We need two a year of the cover for the body-facing half of a robot's right forearm, light, smooth and removable. Distances run down the arm's centre line from the level of the elbow axis, which itself lies 11 mm in front of that line: a flat bar, with its outer face 32.5 mm from the line, offers M2.5 threads at 78 and 210 mm; a round joint of 33.5 mm radius lies inside; the outer half of the cover meets this one in a plane 2 mm outboard of the line. A fork turns above, down to 46 mm, a wrist servo below sweeps out to 34 mm from the line at 256 mm, and the elbow folds by 135°, after which the upper arm's cover comes up against the forearm's front.

Nylon powder printing suits a thin curved half shell needed twice a year. It is 2.5 mm thick, filled and painted.

The section is an oval about 84 x 80 mm over both halves near the elbow, which clears the joint inside, and it slims towards the wrist. The shell begins at 50 mm, 4 mm below the fork, and ends at 247 mm, before the wrist servo swings out to its full width.

At full fold 45° remains between forearm and upper arm. I therefore cut the front upper corner along a plane at half of that, 22.5°, set back 3.2 mm from the elbow axis. This clears the fold with the forearm untwisted; with twist, the controller has to limit it.

Two 8 mm bosses reach in to the flat bar, so the M2.5 screws pull against solid nylon and not a bending wall. Each screw clamps 2.6 mm, with its head sunk in the boss. The edge stops 0.25 mm short of the parting plane.

The model, in build123d:

```python
"""Forearm shell inner right."""

import math
from functools import cache
from itertools import accumulate
from build123d import *

UPPER_ARM = 290
ELBOW_AHEAD = 11  # the elbow axis lies ahead of the arm's centre line, so that it folds to 135 degrees
FORK_BASE = 36
SPAR_X = 28.5
SPAR_T = 4
SPAR_TOP = -50
END_T, UPPER_END, FORE_END = 10, FORK_BASE - UPPER_ARM, -215
ARM_WALL, ARM_FULL, SHELL_GRIP, ELBOW_FOLD = 2.5, 2.25, 2.6, 135
UPPER_SHELL = [(-259, -39, 39, -37, 37), (-190, -41, 44, -39, 39), (-110, -41, 45, -40, 40), (-47, -40, 43, -38, 38)]
FORE_SHELL = [(-247, -33, 34, -34.5, 34.5), (-212, -37.5, 38, -37, 37), (-140, -41, 42, -40, 40), (-90, -42, 42, -40, 40), (-50, -40, 40, -38, 38)]
UPPER_WINDOW, FORE_WINDOW, WINDOW_X = (-67, -238), (-68, -200), 17  # top and bottom, and how far they wrap round
WINDOW_T = 1.35
WINDOW_LEDGE = 2.5
HUMP = (61, 26.5, -229, -270)  # outer face, half width, top, bottom
CLEAR = {2: 2.4, 2.5: 2.9, 3: 3.4, 4: 4.5, 5: 5.5, 6: 6.6, 8: 9}
SINK_D = {2: 4.4, 2.5: 5, 3: 6, 4: 8, 5: 10, 6: 11, 8: 15}
X = Vector(1, 0, 0)
DOWN = (Align.CENTER, Align.CENTER, Align.MAX)
CUT = Mode.SUBTRACT
TURNS = [math.radians(200 + 18 * k) for k in range(20)]


def at_y(y):
    """A sketch plane with x and z as its axes, extruded toward -y."""
    return Plane.XZ.offset(-y)


def at_z(z):
    return Plane.XY.offset(z)


def facing(way, *points):
    """Places of holes or screws whose mouths look that way."""
    return [Location(Plane(p, z_dir=way)) for p in points]


def bore(places, d, depth, lead=0.0):
    with Locations(*places):
        Cylinder(d / 2, depth, align=DOWN, mode=CUT)
        if lead:
            Cone(d / 2, d / 2 + lead, lead, align=DOWN, mode=CUT)


def clear(places, m, thickness, sunk=0.0):
    bore(places, CLEAR[m], thickness)
    if sunk:
        bore(places, SINK_D[m], sunk)


def outline(*corners, mode=Mode.ADD):
    """A polygon in the current sketch; a third number rounds that corner."""
    points = [c[:2] for c in corners]
    turn = sum(a[0] * b[1] - a[1] * b[0] for a, b in zip(points, points[1:] + points[:1]))
    face = Face(Wire.make_polygon(points if turn > 0 else points[::-1]))
    for u, v, r in (c for c in corners if len(c) > 2):
        face = face.fillet_2d(r, [face.vertices().sort_by_distance((u, v, 0))[0]])
    add(face, mode=mode)


def eased(rows, count):
    """Rows at even steps, on curves that pass through the given ones and never overshoot them."""
    steps = [math.hypot(b[0] - a[0], max(abs(v - u) for u, v in zip(a[1:], b[1:]))) for a, b in zip(rows, rows[1:])]
    rates = [[(v - u) / h for u, v in zip(a, b)] for a, b, h in zip(rows, rows[1:], steps)]
    slopes = [rates[0], *([2 * p * q / (p + q) if p * q > 0 else 0 for p, q in zip(a, b)] for a, b in zip(rates, rates[1:])), rates[-1]]
    starts, out = [0, *accumulate(steps)], []
    for s in (starts[-1] * i / (count - 1) for i in range(count)):
        k = max(i for i in range(len(steps)) if starts[i] <= s)
        t, h = (s - starts[k]) / steps[k], steps[k]
        out.append([(1 + 2 * t) * (1 - t) ** 2 * a + t * (1 - t) ** 2 * h * p + t * t * (3 - 2 * t) * b + t * t * (t - 1) * h * q for a, b, p, q in zip(rows[k], rows[k + 1], slopes[k], slopes[k + 1])])
    return out


def inset(rows, wall):
    """The rows of a surface that lies one wall further in."""
    out = []
    for k, row in enumerate(rows):
        a, b = rows[max(k - 1, 0)], rows[min(k + 1, len(rows) - 1)]
        slopes = [(b[i] - a[i]) / (b[0] - a[0]) * (-1) ** i for i in range(1, 5)]
        mean = sum(slopes) / 4
        rise = wall * mean / math.hypot(1, mean)
        out.append([row[0] + rise, *(row[i] + (s * rise - wall * math.hypot(1, s)) * (-1) ** i for i, s in zip(range(1, 5), slopes))])
    return out


def oval(row, full, turns, relief=None):
    z, x0, x1, y0, y1 = row
    points = []
    for t in turns:
        r = (abs(math.cos(t)) ** full + abs(math.sin(t)) ** full) ** (-1 / full)
        x, y = (x0 + x1 + (x1 - x0) * r * math.cos(t)) / 2, (y0 + y1 + (y1 - y0) * r * math.sin(t)) / 2
        points.append((x, y + (relief(x, z) if relief and math.sin(t) > 0 else 0), z))
    return Wire([Edge.make_spline(points, periodic=True, parameters=list(range(len(points) + 1)))])


def skin(rows, full, wall=0.0, count=14, turns=TURNS, relief=None, past=0.0):
    """A smooth solid through the rows, or the room one wall inside it, which runs on past open ends."""
    rows = inset(eased(rows, count), wall)
    rows[0][0] -= past
    rows[-1][0] += past
    return Solid.make_loft([oval(row, full, turns, relief) for row in rows])


def shell_screws(end, side, x):
    return facing(side * X, (side * x, 0, SPAR_TOP - (6 if side > 0 else 28)), (side * x, 0, end + END_T / 2))


@cache
def arm_skin(fore, wall):
    return skin(FORE_SHELL if fore else UPPER_SHELL, ARM_FULL, wall, 8, past=bool(wall))


def elbow_relief(fore):
    """The plane that takes the front corner off a shell, so that the elbow can fold"""
    way, elbow = (-1, 0) if fore else (1, -UPPER_ARM)
    return Plane((0, ELBOW_AHEAD - 3.5, elbow), z_dir=(0, -1, way * math.tan(math.radians(90 - ELBOW_FOLD / 2))))


def window_prism(fore, gap):
    top, bottom = FORE_WINDOW if fore else UPPER_WINDOW
    with BuildPart() as prism:
        with BuildSketch(at_y(50)):
            outline((WINDOW_X + gap, bottom + gap, 9 - gap), (60, bottom + gap), (60, top - gap), (WINDOW_X + gap, top - gap, 9 - gap))
        extrude(amount=100)
        split(bisect_by=elbow_relief(fore).offset(6 + gap))
    return prism.part


def hump(wall):
    x, half, top, bottom = HUMP
    with BuildPart() as box:
        with BuildSketch(at_z(bottom - wall)):
            outline((20 - wall, wall - half), (x - wall, wall - half, 13 - wall), (x - wall, half - wall, 13 - wall), (20 - wall, half - wall))
        extrude(amount=top - bottom)
        fillet(box.edges().group_by(Axis.Z)[-1].filter_by(lambda e: e.center().X > 21), 9 - wall)
    return box.part


@cache
def arm_shell(fore, side):
    """The inner (-1) or outer (1) half for the right arm."""
    end, spar_face = FORE_END if fore else UPPER_END, SPAR_X + SPAR_T
    screws = shell_screws(end, side, spar_face + 20)
    bosses = [p * Cylinder(4, 20, align=DOWN) for p in screws]
    with BuildPart() as shell:
        add(arm_skin(fore, 0))
        if fore and side > 0:
            add(hump(0))
            add(hump(ARM_WALL), mode=CUT)
        add(arm_skin(fore, ARM_WALL).cut(*bosses), mode=CUT)
        split(bisect_by=Plane((2 + 0.25 * side, 0, 0), z_dir=side * X))
        split(bisect_by=elbow_relief(fore))
        if not fore:
            split(bisect_by=Plane((45, 0, -47), z_dir=(0.09, 0, -1)))
        if side > 0:
            add(window_prism(fore, 0), mode=CUT)
            add(window_prism(fore, -WINDOW_LEDGE) - arm_skin(fore, WINDOW_T + 0.05), mode=CUT)
        clear(screws, 2.5, 20, 20 - SHELL_GRIP)
    return shell.part


result = arm_shell(True, -1)
```
